Inside a soldering iron, five short leads join a cartridge socket to an M12 insert. Make the two one rigid unit that can be wired on the bench and lifted out whole. Heights run from the ledge in the barrel on which the unit stands.

- Barrel: 11 mm bore above the ledge, tapped M12 x 1 for the collar from height 14 up; 8 mm bore below; a slot 3.2 mm wide on the right, 4 mm down.
- Socket: 7.9 mm body below the ledge; 6.4 mm tail rising 5 mm, with a flat on the left at height 2, 2.7 mm from the axis; five solder cups up to 6.5.
- Insert: 10.8 mm flange at 16.7; under it a skirt 8.04 mm across and 3 mm long, and a rear key 2.2 mm wide and 2.6 deep.

The insert's angle to the barrel must be fixed. A collar clamps the stack from above. The socket can pass 100 °C. Yearly need: 400.

The carrier is a turned tube of stainless steel 303, which takes the heat and the clamping force without creeping as a plastic one could. At 10.8 mm across it slides down the 11 mm bore, and its 16.7 mm length sets the insert's height.

The insert's skirt is pressed into an 8 mm bore, with its key in a slot 2.4 mm wide. The socket's tail stands in a 6.5 mm bore, 4 mm long, and an M2 set screw bears on its flat. The tail ends 1 mm above that seat, which keeps the cups off the steel.

Two milled windows, 7.6 mm wide and 9.7 mm high, let in tweezers and a soldering iron from both sides. A dog 3 mm wide reaches 2.3 mm below the ledge into the barrel's slot. Dog and key together fix the insert's angle. The rest of the lower rim is cut away, so the carrier stands flat.

CAD program (CadQuery, mm):

```python
"""Socket carrier. It stands on the barrel's ledge at z = 0; sizes that end in _Z run from the iron's point."""

import cadquery as cq

BREAK = 0.3  # broken edges and small lead-ins
FLANGE_Z = 72.5
FLANGE_T = 3.5
HOLDER_Z = FLANGE_Z + FLANGE_T
HOLDER_H = 34
RIM_Z = HOLDER_Z + HOLDER_H
RIM_T = 1
BARREL_TOP = RIM_Z + RIM_T
TAKE_UP = 0.7  # gap under the collar's shoulder; ledge, carrier, the insert's flange and the collar's spigot stray by 0.4 in all
COLLAR_Z = BARREL_TOP + TAKE_UP
SPIGOT_L = 5
INSERT_FLANGE_T = 2
INSERT_Z = COLLAR_Z - SPIGOT_L - INSERT_FLANGE_T
SKIRT_L = 3
CARRIER_Z, CARRIER_D, CARRIER_BORE = 88, 10.8, 8  # it passes through the core of the barrel's thread
CARRIER_L = INSERT_Z - CARRIER_Z
TAIL_BORE, TAIL_SEAT_L = 6.5, 4  # the tail stands 1 above its seat, which keeps the cups off the steel
SOCKET_SCREW_Z = CARRIER_Z + TAIL_SEAT_L / 2
ACCESS_W, ACCESS_R = 7.6, 2.5  # a window in each side, for tweezers and soldering iron
KEYWAY_W = 2.4
KEYWAY_DEPTH = 2.9
DOG_W, DOG_L, DOG_BORE = 3, 2.3, 8.2  # the dog clocks the carrier in the barrel


def carrier_outside():
    """Diameters and heights of the carrier, from the end of its dog up."""
    nose = CARRIER_D - 2 * BREAK
    return [(nose - 2 * BREAK, -DOG_L), (nose, BREAK - DOG_L), (nose, 0), (CARRIER_D, BREAK), (CARRIER_D, CARRIER_L)]


def carrier_bore():
    """Diameters and heights of the stepped bore, from the top down."""
    return [
        (CARRIER_BORE + 2 * BREAK, CARRIER_L),
        (CARRIER_BORE, CARRIER_L - BREAK),
        (CARRIER_BORE, TAIL_SEAT_L),
        (TAIL_BORE, TAIL_SEAT_L),
        (TAIL_BORE, BREAK),
        (TAIL_BORE + 2 * BREAK, 0),
    ]


profile = [(DOG_BORE, 0), (DOG_BORE, -DOG_L), *carrier_outside(), *carrier_bore()]
carrier = (
    cq.Workplane("XZ")
    .polyline([(d / 2, z) for d, z in profile])
    .close()
    .revolve(360, (0, 0, 0), (0, 1, 0))
)

keyway = cq.Workplane("XY", origin=(0, 0, CARRIER_L - KEYWAY_DEPTH)).box(
    KEYWAY_W, CARRIER_D, KEYWAY_DEPTH, centered=(True, False, False)
)

access_h = CARRIER_L - SKIRT_L - TAIL_SEAT_L
access = (
    cq.Workplane("YZ", origin=(0, 0, TAIL_SEAT_L + access_h / 2))
    .rect(ACCESS_W, access_h)
    .extrude(CARRIER_D, both=True)
    .edges("|X")
    .fillet(ACCESS_R)
)

# the lower rim is cut away but for the dog
beside_dog = (
    cq.Workplane("YZ")
    .polyline([
        (DOG_W / 2, 0),
        (DOG_W / 2, BREAK - DOG_L),
        (DOG_W / 2 - BREAK, -DOG_L),
        (CARRIER_D, -DOG_L),
        (CARRIER_D, 0),
    ])
    .close()
    .extrude(CARRIER_D)
)
behind_dog = cq.Workplane("XY", origin=(-CARRIER_D, 0, -DOG_L)).box(
    CARRIER_D, CARRIER_D, DOG_L, centered=(False, True, False)
)

screw_hole = (
    cq.Workplane("YZ", origin=(0, 0, SOCKET_SCREW_Z - CARRIER_Z))
    .circle(2 / 2)
    .extrude(-CARRIER_D)
)

result = (
    carrier.cut(keyway)
    .cut(access)
    .cut(beside_dog)
    .cut(beside_dog.mirror("XZ"))
    .cut(behind_dog)
    .cut(screw_hole)
)
```
